The circuit boards, battery and power units of an underwater vehicle sit on one carrier inside a tube of at least 118.8 mm bore. Positions are (across, aft) in mm from the vehicle's middle.

- Above: four motor controllers, 52 × 80, at (±27.5, −16) and (±27.5, 92), M3 holes 44 × 72. Main board, 96 × 62, at (0, −97), holes 88 × 54. Computer at (0, −220), M2.5 holes 49 × 58.
- Below: battery holders, M3 at (±41.5, −242.8) and (±41.5, −93.2). Fuses, relay and bus, M3 at (22, −42), (22, 14), (41, −33), (−22, −35) and (±42.5, 76).
- It rests on two beams, 6.35 wide, at ±52, with M3 threads every 76 from −240 to 140. Their end posts rise past it at −266 to −254 and 146 to 158.
- Leads cross between the levels and round both ends.
- It carries the 0.86 kg battery at 1.6 g, and leads heat to the beams.
- One a year.

Heat and flat mounting both point to one aluminium plate. Printed plastic would hold the boards but keep their heat in. I cut it by laser from 3.04 mm 5052, thick enough for M3 threads, so the units below need no nuts.

It is 114 mm wide, which clears the smallest bore, and 406 mm long. That stops 9 mm short of the beams' ends, so leads and air can pass. The corners are notched to clear the beam posts by 0.5 mm.

Boards stand on clinched posts in 4.2 mm holes. Twelve 3.4 mm holes take the screws into the beams, which press the plate against them and carry its heat away.

An 84 × 20 mm window lies in the gap between the controller pairs, for the forward pair's supply leads. A 24 × 7 mm slot lies between the controllers and the main board.

The part in build123d (millimetres):

```python
"""Tray. Its top at z = 0, x and y as in the robot. Its corners are notched for the beams' posts."""

from build123d import *

PLATE = 3.04  # aluminium plates and the tray
CLEAR = {2.5: 2.7, 3: 3.4, 4: 4.5, 5: 5.5, 6: 6.6, 10: 10.2}
POST_HOLE = 4.2
HANDS = [1, -1, 1, -1]
TUBE_Y = -300
TUBE_L = 480
SPIGOT_L = 22
REAR_Y = TUBE_Y + TUBE_L
TRAY_W = 114
TRAY_Y = (-266, REAR_Y - SPIGOT_L)
TRAY_END_GAP, TRAY_PLAY = 9, 0.5  # leads and air pass round the tray's ends
BEAM_X = 52
BEAM_T = 6.35
BEAM_POST = (12, 36)
BEAM_SCREW_Y = range(-240, 141, 76)
TRAY_WINDOW, TRAY_WINDOW_Y, LEAD_SLOT, SLOT_Y = (84, 20), 39, (24, 7), -60.5
DRIVER_HOLES = (44, 72)
DRIVER_X = 27.5
DRIVER_Y = (-16, 92)
MAIN_HOLES = (88, 54)
MAIN_Y = -97
COMPUTER_HOLES = (49, 58)
COMPUTER_Y = -220
BATTERY = (66, 170, 37)
BATTERY_Y = -168
CUP_WALL = 2.5
CUP_L = 26
CUP_PLAY = 0.3
CUP_SCREW_X = 41.5
FUSE_AT, FUSE_HOLES, RELAY_AT, BUS_AT, BUS_HOLES = (22, -14), 56, (-22, -14), (0, 76), 85
SMALL_FUSE_AT = (41, -14)
SIDES = (1, -1)


def corners_of(width, length, x=0, y=0):
    return [(x + i * width / 2, y + j * length / 2) for i in SIDES for j in SIDES]


DRIVERS = [(HANDS[k] * DRIVER_X * (1 if k < 2 else -1), DRIVER_Y[k // 2]) for k in range(4)]
BOARD_POSTS = [p for x, y in DRIVERS for p in corners_of(*DRIVER_HOLES, x, y)] + corners_of(*MAIN_HOLES, 0, MAIN_Y)
COMPUTER_POSTS = corners_of(*COMPUTER_HOLES, 0, COMPUTER_Y)
CUP_Y = BATTERY[1] / 2 + CUP_PLAY + CUP_WALL
CUP_SCREWS = corners_of(2 * CUP_SCREW_X, 2 * CUP_Y - CUP_L, 0, BATTERY_Y)
RELAY_TAB, SMALL_TAB = 21, 19
UNIT_SCREWS = [*[(FUSE_AT[0], FUSE_AT[1] + s * FUSE_HOLES / 2) for s in SIDES], (RELAY_AT[0], RELAY_AT[1] - RELAY_TAB), *[(BUS_AT[0] + s * BUS_HOLES / 2, BUS_AT[1]) for s in SIDES]]
UNIT_SCREWS += [(SMALL_FUSE_AT[0], SMALL_FUSE_AT[1] - SMALL_TAB)]
BEAM_SCREWS = [(s * BEAM_X, y) for s in SIDES for y in BEAM_SCREW_Y]

front, rear = TRAY_Y
with BuildPart() as tray:
    with BuildSketch():
        with Locations((0, (front + rear) / 2)):
            Rectangle(TRAY_W, rear - front - 2 * (BEAM_POST[0] + TRAY_PLAY))
            Rectangle(2 * (BEAM_X - TRAY_PLAY) - BEAM_T, rear - front - 2 * TRAY_END_GAP)
        with Locations(*BOARD_POSTS, *COMPUTER_POSTS):
            Circle(POST_HOLE / 2, mode=Mode.SUBTRACT)
        with Locations(*CUP_SCREWS, *UNIT_SCREWS):
            Circle(1.5, mode=Mode.SUBTRACT)
        with Locations(*BEAM_SCREWS):
            Circle(CLEAR[3] / 2, mode=Mode.SUBTRACT)
        with Locations((0, TRAY_WINDOW_Y)):
            RectangleRounded(*TRAY_WINDOW, 6, mode=Mode.SUBTRACT)
        with Locations((0, SLOT_Y - 1)):
            SlotOverall(*LEAD_SLOT, mode=Mode.SUBTRACT)
    extrude(amount=-PLATE)

result = tray.part
```
